Positions from the centre, anticlockwise from the pin, seen from the platen.
- Joins a 12.5 mm alumina chuck to a machine's platen and passes 60 kPa of vacuum between them. Outline 410 mm, flats 328 apart; under 3.5 kg.
- Platen: 32 g6 spigot, 5 high, with a 45 x 1.5 shoulder; 8 g6 pin, 5 high, 72 out; 6 mm vacuum holes 31 out at ±90°; 4 mm suction hole 41 out, to hold the table down.
- Chuck: 31.96 mm pilot, 2 high; 7 mm air passages over the vacuum holes; M4 threads in glued inserts, starting 0.3 deep, 165.5 out at ±22.5° and ±52.5° about both ends, for M4x8 screws on 1.2 mm spring washers, sunk below the seat.
- M4 posts 165.5 out at 45° and 120°; M4 bracket threads at (134, -51) and (160, -51).
- Tangential 20 x 5 slot, 136 out at 45°; 5 mm hole, 124 out at 120°.
- 15 to 35 °C; 100 a year.

Steel of this outline would weigh over 7 kg at 8 mm, so the plate is 6061-T6, about 2.5 kg. At 100 a year it is laser-cut from plate, faced and bored on a lathe, milled and anodised.

The thickness adds up at the centre: a 46 mm step 2 deep for the shoulder, then 6 mm of 32 H7 bore shared by spigot and pilot. The pin gets a radial slot, 8 H9 x 10, so it fixes only the angle.

A land out to 76 mm surrounds the ports. The groove beyond it, to 89 mm, spreads the hold-down suction over 1,685 mm², or 100 N at 60 kPa.

On the chuck side, grooves 1.55 deep take 9 x 2 O-rings round the ports. Aluminium outgrows alumina by 0.05 mm at the screws over 20 K, so their holes are 4.8 mm. Counterbores 5.7 deep sink the heads by 0.5 and leave 2.3 mm under the washers.

CAD program (CadQuery, mm):

```python
"""Base plate. z = 0 bears on the ceramic; the far face sits on the machine."""

import math

import cadquery as cq

TABLE_D = 410
FLATS = 328
EDGE = 0.3  # broken edges of the plate
PLATE_T = 8
BORE_D = 32  # centres the table on the spigot of the machine's platen, on which the face lies
STEP_D = 46
STEP_DEPTH = 2
LAND_D = 76  # seals flat on the platen round both ports
HOLD_D = 89  # groove round the land: a suction hole in the platen empties it and holds the table down
HOLD_DEPTH = 1
PORT_D, PORT_R = 6, 31  # two vacuum ports in the land
KEY_R, KEY_L, KEY_W, KEY_SPOT_D = 72, 10, 8, 15  # radial slot for the machine's pin
KEY_DEPTH, KEY_SPOT_DEPTH = 6, 0.5
SLOT_R, SLOT_L, SLOT_W, SLOT_ANGLE = 136, 20, 5, 45
INDEX_R, INDEX_D, INDEX_ANGLE = 124, 5, 120
BRACKET_X, BRACKET_Y, BRACKET_PITCH = 134, -51, 26
M4 = 4
M4_CLEAR = 4.8  # ISO 273 coarse: room for the glued inserts and for the plate's growth
CBORE_D = 8
CBORE_DEPTH = 5.7
SCREW_CIRCLE = 331
SCREW_ANGLES = (22.5, 52.5)  # either side of the long axis, at both ends
GLAND_D = 9.3  # stretches the ring 3%, so that it stays in the upturned plate
GLAND_W, GLAND_DEPTH = 2.8, 1.55


def polar(radius, angle):
    return radius * math.cos(math.radians(angle)), radius * math.sin(math.radians(angle))


SCREWS = [polar(SCREW_CIRCLE / 2, a) for a in sorted(
    end + side * angle for end in (0, 180) for side in (-1, 1) for angle in SCREW_ANGLES)]
POSTS = [polar(SCREW_CIRCLE / 2, a) for a in (SLOT_ANGLE, INDEX_ANGLE)]
PORTS = [(0, PORT_R), (0, -PORT_R)]
BRACKET = [(BRACKET_X, BRACKET_Y), (BRACKET_X + BRACKET_PITCH, BRACKET_Y)]
INDEX = polar(INDEX_R, INDEX_ANGLE)


def circles(part, faces, diameter):
    """The circles of this diameter among the edges of a piece's selected faces."""
    rounds = part.faces(faces).edges("%CIRCLE")
    return rounds.filter(lambda e: abs(2 * e.radius() - diameter) < 0.01)


flat_x = math.sqrt((TABLE_D / 2) ** 2 - (FLATS / 2) ** 2)
plate = (
    cq.Workplane("XY", origin=(0, 0, PLATE_T))
    .moveTo(-flat_x, -FLATS / 2)
    .lineTo(flat_x, -FLATS / 2)
    .threePointArc((TABLE_D / 2, 0), (flat_x, FLATS / 2))
    .lineTo(-flat_x, FLATS / 2)
    .threePointArc((-TABLE_D / 2, 0), (-flat_x, -FLATS / 2))
    .close()
    .extrude(-PLATE_T)
    .faces("|Z").edges().chamfer(EDGE)
)

plate = plate.pushPoints([(0, 0)]).cboreHole(BORE_D, STEP_D, STEP_DEPTH)
plate = plate.edges(cq.selectors.RadiusNthSelector(0)).chamfer(EDGE)
plate = circles(plate, ">Z", STEP_D).chamfer(EDGE)

# hold-down groove
plate = plate.moveTo(0, 0).circle(HOLD_D / 2).circle(LAND_D / 2).cutBlind(-HOLD_DEPTH)

plate = plate.moveTo(KEY_R, 0).circle(KEY_SPOT_D / 2).cutBlind(-KEY_SPOT_DEPTH)
plate = plate.moveTo(KEY_R, 0).slot2D(KEY_L, KEY_W).cutBlind(-KEY_DEPTH)
key_z = PLATE_T - KEY_SPOT_DEPTH
plate = plate.edges(cq.selectors.BoxSelector(
    (KEY_R - KEY_L / 2 - 1, -KEY_W / 2 - 1, key_z - 0.1),
    (KEY_R + KEY_L / 2 + 1, KEY_W / 2 + 1, key_z + 0.1),
    boundingbox=True,
)).chamfer(EDGE)

# sensor slot
slot_x, slot_y = polar(SLOT_R, SLOT_ANGLE)
plate = plate.moveTo(slot_x, slot_y).slot2D(SLOT_L, SLOT_W, SLOT_ANGLE + 90).cutThruAll()
plate = plate.faces("<Z or >Z").edges(cq.selectors.BoxSelector(
    (slot_x - SLOT_L, slot_y - SLOT_L, -1),
    (slot_x + SLOT_L, slot_y + SLOT_L, PLATE_T + 1),
)).chamfer(EDGE)

plate = (
    plate
    .pushPoints(SCREWS).cboreHole(M4_CLEAR, CBORE_D, CBORE_DEPTH)
    .pushPoints(POSTS + BRACKET).hole(M4)  # tapped M4
    .pushPoints(PORTS).hole(PORT_D)
    .pushPoints([INDEX]).hole(INDEX_D)
)
plate = circles(plate, "<Z or >Z", PORT_D).chamfer(EDGE)
plate = circles(plate, "<Z or >Z", INDEX_D).chamfer(EDGE)
plate = circles(plate, ">Z", CBORE_D).chamfer(EDGE)
plate = circles(plate, "<Z", M4_CLEAR).chamfer(EDGE)

# O-ring grooves
glands = (
    cq.Workplane("XY")
    .pushPoints(PORTS)
    .circle(GLAND_D / 2 + GLAND_W)
    .circle(GLAND_D / 2)
    .extrude(GLAND_DEPTH)
)

result = plate.cut(glands)
```
